Design the upper half of a clamp that holds a landing leg on a drone's arm. The arm is a level tube, 10 mm wide and 20 high; all sizes are from its centreline at the end face of the body's root. The lower jaw's top face lies 2.6 mm below the centreline, and has M3 tapped holes 7 mm out from the root and 10.1 mm to either side. The root is 17 mm wide and rises 14.5 mm above the centreline, with its upper corners rounded to 8 mm, and the cap should carry that line on. A hard landing pulls the jaw down from the arm with 1,870 N, shared by the two bolts. The aircraft works outdoors in rain. Volume is 240 a year.

Two bolts at 935 N each, close beside the arm, pull this piece down on it. That calls for a strong alloy, and at 240 a year it is milled from 7075-T6 bar in two set-ups. The channel and both bolt holes come from the first, so they are true to each other. Bare 7075 pits in rain, so the cap is then anodised black.

The channel is 10.2 mm wide and 12 deep, and leaves a crown 4.5 mm thick over the tube. The lower face stands 0.6 mm off the jaw, so the force goes into the arm and not from face to face.

The ears are 8 mm thick with 3.4 mm holes. Spotfaces of 6.2 mm let the bolt heads sit close in. They cut into the flanks and leave 1.9 mm beside the arm. The outside repeats the root's 17 mm width and 8 mm corners over a length of 15.3 mm.

The model, in FreeCAD:

```python
"""Clamp cap. The upper jaw, which carries the root's section on along the arm. Its origin lies on the floor, under the two bolts."""

import math
import FreeCAD as App
import Part
from FreeCAD import Vector

ARM_Z = 163
FIT = 0.2
MILL_FIT, MILL_R = 0.2, 2.6  # play of a tube in a milled seat, and a milled inside corner
CLEAR = {1.6: 1.8, 2: 2.4, 2.5: 2.9, 3: 3.4, 4: 4.5}  # clearance holes, ISO 273 medium
ARM_W = 10
ARM_H = 20
ROOT_W, ROOT_TOP, ROOT_END, ROOT_CROWN = 17, 177.5, 126, 8
CLAMP_FROM = ROOT_END + FIT
CAP_END = 141.5
CLAMP_Z = 161
EAR_R = 133
EAR_T = 10.1
EAR_Z1 = 169
EAR_SPOT = 6.2
EAR = (10, 5, 13.4)  # width at the root and at the tip, and how far out the tip stands


def rib(size, base):
    """Corners of a bolt rib that stands out along +y from a face at base."""
    root, tip, out = size
    return [(-root / 2, base - 3), (root / 2, base - 3), (root / 2, base), (tip / 2, out), (-tip / 2, out), (-root / 2, base)]


def jaw(end, z0, z1):
    """A jaw of the leg clamp, about its two bolts."""
    body = Part.makeBox(end - CLAMP_FROM, ROOT_W, z1 - z0, Vector(CLAMP_FROM - EAR_R, -ROOT_W / 2, z0))
    points = [Vector(x, y, z0) for x, y in rib(EAR, ROOT_W / 2)]
    ear = Part.Face(Part.makePolygon(points + points[:1])).extrude(Vector(0, 0, z1 - z0))
    opposite = ear.rotated(Vector(0, 0, 0), Vector(0, 0, 1), 180)
    body = body.multiFuse([ear, opposite]).removeSplitter()
    corners = [e for e in body.Edges if math.isclose(abs(e.CenterOfMass.x), EAR[0] / 2, abs_tol=1e-4)]
    return body.makeFillet(MILL_R, corners)


cap = Part.makeBox(CAP_END - CLAMP_FROM, ROOT_W, ROOT_TOP - CLAMP_Z, Vector(CLAMP_FROM - EAR_R, -ROOT_W / 2, CLAMP_Z))
crown = [
    e for e in cap.Edges
    if math.isclose(e.CenterOfMass.z, ROOT_TOP, abs_tol=1e-4)
    and math.isclose(abs(e.CenterOfMass.y), ROOT_W / 2, abs_tol=1e-4)
]
cap = cap.makeFillet(ROOT_CROWN, crown)
cap = cap.fuse(jaw(CAP_END, CLAMP_Z, EAR_Z1)).removeSplitter()

seat_w = ARM_W + MILL_FIT
cuts = [Part.makeBox(ROOT_END, seat_w, ARM_H, Vector(-ROOT_END / 2, -seat_w / 2, ARM_Z - ARM_H / 2))]
for y in (EAR_T, -EAR_T):
    cuts.append(Part.makeCylinder(CLEAR[3] / 2, ARM_H, Vector(0, y, EAR_Z1 - ARM_H)))
    cuts.append(Part.makeCylinder(EAR_SPOT / 2, ARM_H, Vector(0, y, EAR_Z1)))
for tool in cuts:
    cap = cap.cut(tool)

result = cap.removeSplitter()
Part.show(result)
```
